A robot carries battery modules in a flat tray with a floor, two side walls and a deck above. This part closes the tray at the rear, behind the drive that draws the modules in.

- Space between the side walls: 416. Space between floor and deck: 98. Both vary by a few tenths, as the walls are cut plates.
- The side walls hang from the deck and carry the floor. This part must not prop the deck up or push the walls apart.
- The floor is 6 thick, with two 6.6 holes for M6 x 16 screws from below, 120 either side of the middle and 6 in from the rear face of this part. The floor's edge stands 4 out behind that face.
- The drive's case begins 16 in front of that rear face.
- It has to stand a knock from a shelf post when the arm turns.
- Weight counts against the payload.

The wall is fixed to the floor alone, so both screws go up into its lower edge. That decides the thickness: at 12 mm, an M6 thread in the middle of the edge has 3 mm of metal on each side. The threads are 14 mm deep, and the screws reach 10 mm into them. The drive's case stays 4 mm away.

It measures 415 x 97.5. That leaves 0.5 mm at each side and 0.5 mm under the deck, so the plates' tolerances never make it prop up the deck or spread the walls.

Aluminium 6061 keeps it to about 1.3 kg, and at this thickness a knock does not dent it through. The screws are weaker: they sit 6 mm from the edge that the wall would tip over, so with 9 kN of preload in each, a push of 1.1 kN at the top begins to lift its foot (2 x 9 x 6 / 97.5). An upright post does not get that far, as it meets the floor's edge first, 4 mm behind the wall. The outline is a plain rectangle, laser-cut from plate; only the two edge holes need drilling and tapping. It is painted, with the threads masked.

The model, in FreeCAD:

```python
"""Tray back, lying on its rear face: x runs across the tray from its middle, y up from the floor and z forward."""

import math
import FreeCAD as App
import Part
from FreeCAD import Vector

PITCH = {3: 0.5, 4: 0.7, 5: 0.8, 6: 1, 8: 1.25, 10: 1.5, 12: 1.75, 16: 2, 20: 2.5, 24: 3}
TAP_DRILL = {3: 2.5, 4: 3.3, 5: 4.2, 6: 5, 8: 6.8, 10: 8.5, 12: 10.2, 16: 14, 20: 17.5, 24: 21}
HOUSING_H = 100
TRAY_X = (-100, 850)
TRAY_HALF = 220
TRAY_FLOOR = -208
DECK_T = 10
WALL_T = 12
WALL_FIXINGS = [(TRAY_X[0] + WALL_T / 2, y) for y in (-120, 120)]


def tapped(shape, places, inward, m, depth):
    """Blind threads, with the tap drill three pitches deeper."""
    r, end = TAP_DRILL[m] / 2, depth + 3 * PITCH[m]
    for p in places:
        shape = shape.cut(Part.makeCylinder(m / 2, depth, p, inward))
        shape = shape.cut(Part.makeCylinder(r, end, p, inward))
        shape = shape.cut(Part.makeCone(r, 0, r * math.tan(math.radians(20)), p + inward * end, inward))
    return shape


WALL_H = -HOUSING_H - DECK_T - TRAY_FLOOR

half_width = TRAY_HALF - WALL_T - 0.5
wall = Part.makeBox(2 * half_width, WALL_H - 0.5, WALL_T, Vector(-half_width, 0, 0))
wall = tapped(wall, [Vector(y, 0, WALL_T / 2) for _, y in WALL_FIXINGS], Vector(0, 1, 0), 6, 14)

result = wall
Part.show(result)
```
